The post stands on top of a cat toy. A feather teaser swivels round it, and a finger presses it as the power button.

Heights are from its lower end:
- Below, it joins a plunger with an M6 internal thread from -0.6 to 5.0 mm. Above the thread the plunger's bore is 6.4, up to 9.3.
- It then slides in a 6.6 bore through the shell, from 9.3 to 14.0.
- The teaser's soft strap has an opening 6.8 wide and is 5.7 high. It needs about 10 of free stem above the shell and must not come off by itself, though an owner must be able to stretch it off.

It moves down 1.3 against 4.5 N. A cat may load its top end with 50 N in any direction, centred 28 up. It is fitted from outside, through the closed shell. We build 200,000 toys a year.

Bending decides the material. 50 N at 28 mm acts 14 above the shell's edge, so the stem sees 700 N mm. At 6.3 across with a 2.9 core that is 30 MPa, about half of what polycarbonate yields at.

The stem leaves 0.15 all round in its bore. On top, a 9.6 ball is a finger pad and keeps the 6.8 strap on, yet the strap can be stretched over it.

The foot carries an M6 thread 5.0 long, so the post screws in from outside. The stem above it is wider than the thread and enters the plunger's 6.4 bore, which keeps side load off the thread.

A hole cored from the foot, 30 deep and 3.2 at its mouth, runs up into the ball and thins the thickest place. The mould parts through the axis, so its two halves form the thread and nothing has to unscrew.

The part in CadQuery (millimetres):

```python
"""Post. Ball-tipped post, cored from its foot. It is screwed into the plunger through the closed shell."""

from math import radians, tan
import cadquery as cq

RIB_DRAFT = 0.6
POST_D = 6.3
BALL_D, BALL_Z = 9.6, 72.6
POST_FOOT_Z, POST_BORE_D, POST_BORE_L = 44.6, 3.2, 30.0
POST_THREAD_D = 6.0
POST_PITCH = 1.0
POST_THREAD_L = 5.0


def slope(length, angle=RIB_DRAFT):
    return abs(length) * tan(radians(angle))


ball, thread_r = BALL_Z - POST_FOOT_Z, POST_THREAD_D / 2
bore = cq.Solid.makeCone(POST_BORE_D / 2, POST_BORE_D / 2 - slope(POST_BORE_L), POST_BORE_L)
post = (
    cq.Workplane("XZ")
    .polyline([(0, 0), (thread_r - POST_PITCH / 2, 0), (thread_r, POST_PITCH / 2), (thread_r, POST_THREAD_L),
               (POST_D / 2, POST_THREAD_L), (POST_D / 2, ball), (0, ball)])
    .close()
    .revolve(360, (0, 0, 0), (0, 1, 0))
    .union(cq.Workplane("XY", origin=(0, 0, ball)).sphere(BALL_D / 2))
    .cut(cq.Workplane(obj=bore))
)

result = post
```
